- Guides a servo's lead out of its case, keeps it from kinking at the wall and stays put when the lead is tugged.
- The lead is three wires of 1.2 mm, side by side.
- It leaves through an opening of 4.8 × 2.4 mm with 0.5 mm corners. Half of the opening is in each of two case parts, which close on it from above and below.
- Measured inward from the wall's outer face, the wall is 0.8 mm thick and a circuit board's edge stands at 1.65 mm.
- Inside, there is 2.2 mm of free height below the lead's middle and 1.95 mm above it. The room is 5.2 mm wide between two screw bosses, but only its middle 3.9 mm is 2.2 mm deep; on either side of that, 1.4 mm is free below the lead's middle.
- Dry surroundings, 20,000 a year.

A tug must be stopped by shape, so the sleeve has a neck in the wall and a lip behind it. The lip is 3.6 × 3.8 mm and 0.7 mm thick: taller than the 2.4 mm opening, yet within the height inside, and narrow enough for the 3.9 mm where the room is that deep. It ends 1.6 mm in, just short of the board.

The neck is 0.3 mm taller than the opening. When the two case parts close, they squeeze it onto the wires, which are also glued in. This needs a soft material, so I choose TPE.

Outside, the sleeve is 5.9 mm long and tapers from 6.6 × 4.4 mm at the wall to 5.4 × 2.6 mm at the tip. It gets more flexible along the way, so the lead bends in a curve and not at one edge. At the tip, 0.7 mm remains above and below the wires.

It is moulded in a tool parted through the middle, with one slide for the 3.6 × 1.2 mm tunnel.

The part in CadQuery (millimetres):

```python
"""Cable sleeve. y = 0 is the outside of the case's end wall."""

import cadquery as cq

WALL = 0.8
BREAK = 0.1
WIRE_D = 1.2
SLEEVE_L, SLEEVE_ROOT, SLEEVE_TIP, SLEEVE_R = 5.9, (6.6, 4.4), (5.4, 2.6), 0.5
NOTCH_W, NOTCH_H, LIP_W, LIP_H, LIP_T = 4.8, 2.4, 3.6, 3.8, 0.7
SLEEVE_NECK, SLEEVE_SQUEEZE = WALL + BREAK, 0.3  # the two case parts squeeze the neck onto the lead, which is also glued in


def across(y):
    return cq.Workplane("XZ", origin=(0, y, 0))


def rounded_rect(width, height):
    return cq.Sketch().rect(width, height).vertices().fillet(SLEEVE_R)


def wire_tunnel():
    return across(0).slot2D(3 * WIRE_D, WIRE_D).extrude(SLEEVE_L, both=True)


sleeve = (
    across(0)
    .placeSketch(
        rounded_rect(*SLEEVE_ROOT),
        rounded_rect(*SLEEVE_TIP).moved(cq.Location(cq.Vector(0, 0, -SLEEVE_L))),
    )
    .loft()
)
neck = across(0).placeSketch(rounded_rect(NOTCH_W, NOTCH_H + SLEEVE_SQUEEZE)).extrude(SLEEVE_NECK + LIP_T)
lip = across(-SLEEVE_NECK).placeSketch(rounded_rect(LIP_W, LIP_H)).extrude(LIP_T)

result = sleeve.union(neck).union(lip).cut(wire_tunnel())
```
